The thumb tip of a prosthetic hand is set by hand to one of two angles. We need the piece that locks it there.

Datum: the tip's hinge axis, y outward along the tip. The thumb's base ends in a printed round sector, 6 mm in radius and 4.4 mm thick, with two notches 2.3 mm wide and 2.05 mm deep. The tip's body begins 6.3 mm from the axis and is 13 mm wide there; the locking piece passes through it. A sprung slider in the tip, from y 16 to 24.2 when locked, carries the piece. It moves 2.3 mm outward to unlock and offers a 2 mm screw at y 20.5.

When the index finger pinches at full force, 18 N press on the thumb's end, 47 mm from the hinge. The lock must not wear loose in daily use. Quantity: 20 a year.

At the notch the pinch becomes a large force: 18 × 47 / 5.1 = 166 N, about 1.2 mm outside the tip's body. On a tongue 4.6 mm wide and 2 mm thick that gives 166 × 1.2 / 3.07 = 65 MPa. Printed nylon would yield, while 304 stainless has a wide margin and doesn't rust from sweat.

The bolt is a flat strip, 20 mm long, so a laser cuts it from 2 mm sheet with no further shaping. The sheet's thickness sits in the 2.3 mm notch with 0.3 mm of play in all. The width covers the sector's full 4.4 mm, which keeps the pressure on the nylon to 166 / (1.8 × 4.4) = 21 MPa.

It reaches to 4.2 mm from the hinge, a bite of 1.8 mm. The slider's 2.3 mm then draws it 0.5 mm clear of the sector. A 2.1 mm hole takes the slider's screw. Tumbling removes the burrs that would scrape the notches.

CAD program (build123d, mm):

```python
"""Thumb bolt, lying flat: x is the brief's y, outward from the hinge axis, and z runs through the thickness from one face."""

from build123d import *

Z = Vector(0, 0, 1)
CUT = Mode.SUBTRACT
STAND = (Align.CENTER, Align.CENTER, Align.MIN)
TAP = 2
SECTOR_R = 6
SLIDER = (16, 24.2)
BOLT_T, BOLT_HALF, BOLT_BITE, BOLT_SCREW = 2, 2.3, 1.8, 20.5


def block(x, y, z, mode=Mode.ADD):
    """A box between limits; a single number stands for that much to each side."""
    limits = [v if isinstance(v, tuple) else (-v, v) for v in (x, y, z)]
    with Locations(tuple((a + b) / 2 for a, b in limits)):
        Box(*(abs(b - a) for a, b in limits), mode=mode)


def rod(d, span, at=(0, 0, 0), way=Z, mode=Mode.ADD):
    """A cylinder along way, between two distances from at."""
    with Locations(Plane(Vector(at) + way * min(span), z_dir=way)):
        Cylinder(d / 2, max(span) - min(span), align=STAND, mode=mode)


with BuildPart() as bolt:
    block((SECTOR_R - BOLT_BITE, SLIDER[1]), BOLT_HALF, (0, BOLT_T))
    rod(TAP + 0.1, (0, BOLT_T), (BOLT_SCREW, 0), mode=CUT)

result = bolt.part
```
